Please design the hinge bracket for one folding leg of a 2 kg drone. Zero is the hinge pin's axis, x outward.

- Leg: its eye is 10 mm wide, on a 3 x 14 mm pin. It hangs straight down when folded and swings out by 43.5°. There its heel, a flat face from 0 to 8 mm above the pin, must be stopped at x = -3.6. The heel is split and bears over 5.2 mm of width.
- Opening spring: its 0.7 mm end needs a hole 1.9 mm off centre and 2.2 mm above the pin.
- Support: a flat metal face at x = -6, with M2.5 threads 10.5 and 17 mm above the pin.
- Room: a window in the body, 14.6 mm wide, from 4 mm below the pin to 21.2 above. Nothing beyond x = 6.

A hard landing gives 11 N m at the hinge. It is wet outdoors. Four per drone, 400 a year.

The hinge has to be both bearing and stop, and a channel does both: its cheeks hold the pin and its floor meets the heel.

The heel's pressure grows with height, so it acts about 5.3 mm above the pin. 11 N m then means some 2,060 N at heel and pin. The cheeks are 2 mm thick, and the 14 mm pin, less its end chamfers, bears on 1.6 mm of each, with 2,060 / (2 · 1.6 · 3) = 215 MPa. That calls for 7075. The floor is 2.4 mm thick and backed by the support.

The channel is 10.2 mm wide for the 10 mm eye, and open at the bottom so that the leg can hang. The block is 25 mm high, up to 21 above the pin, which gives the screws a lever against tipping.

Channel, outline and floor holes are milled from one side. The pin is bonded in a 3.05 mm bore, as a press fit would leave the 7075 in tension in the wet. It is anodised all over.

CAD program (CadQuery, mm):

```python
"""Leg block. A channel with the hinge pin across it; its floor stops the leg"""

import cadquery as cq

HEEL_PLAY = 0.1  # the leg's heel stands so far out of its eye, and lies flat on its stop
EYE_BOND = 0.05  # play of the steel that is bonded in a 7075 eye: a press fit would keep the eye in tension, and crack it in the wet
COIL_GAP, SPRING_PLAY = 0.05, 0.2  # between a spring's turns, and of its legs in their holes
LEG_ANGLE = 43.5
KNUCKLE_T = 7
BLOCK_W, BLOCK_GAP, BLOCK_BACK, BLOCK_UNDER, BLOCK_H, BLOCK_SCREWS = 14.2, 10.2, 6, 4, 25, (10.5, 17)
HIP_PIN = (3, 14)
LEG_SPRING = dict(wire=0.7, radius=2.3, turns=5, tail=5.7, nose=6, swing=LEG_ANGLE - 90, preload=38)
CLEAR = {2: 2.4, 2.5: 2.9, 3: 3.4}
OUT = (False, True, False)


def coil_width(spring):
    return spring["turns"] * (spring["wire"] + COIL_GAP)


def spring_bore(spring):
    return round(spring["wire"] + SPRING_PLAY, 2)


def spring_hole(spring, end):
    """Where a torsion spring's leg (end -1 or 1) bears in its hole: across, and above the pin."""
    return end * coil_width(spring) / 2, spring["radius"] - SPRING_PLAY / 2


BLOCK_FLOOR = KNUCKLE_T / 2 + HEEL_PLAY

side = cq.Workplane("XZ", origin=(0, -BLOCK_W / 2, 0))
floor = cq.Workplane("YZ", origin=(-BLOCK_FLOOR, 0, 0))
channel = cq.Workplane("XY", origin=(-BLOCK_FLOOR, 0, -BLOCK_UNDER)).box(10, BLOCK_GAP, BLOCK_H, centered=OUT)

block = (
    cq.Workplane("XY", origin=(-BLOCK_BACK, 0, -BLOCK_UNDER))
    .box(BLOCK_BACK + KNUCKLE_T / 2, BLOCK_W, BLOCK_H, centered=OUT)
    .cut(channel)
    .copyWorkplane(side)
    .pushPoints([(0, 0)])
    .hole(HIP_PIN[0] + EYE_BOND)
    .copyWorkplane(floor)
    .pushPoints([(0, z) for z in BLOCK_SCREWS])
    .hole(CLEAR[2.5])
    .copyWorkplane(floor)
    .pushPoints([spring_hole(LEG_SPRING, -1)])
    .hole(spring_bore(LEG_SPRING), BLOCK_BACK)
)

result = block
```
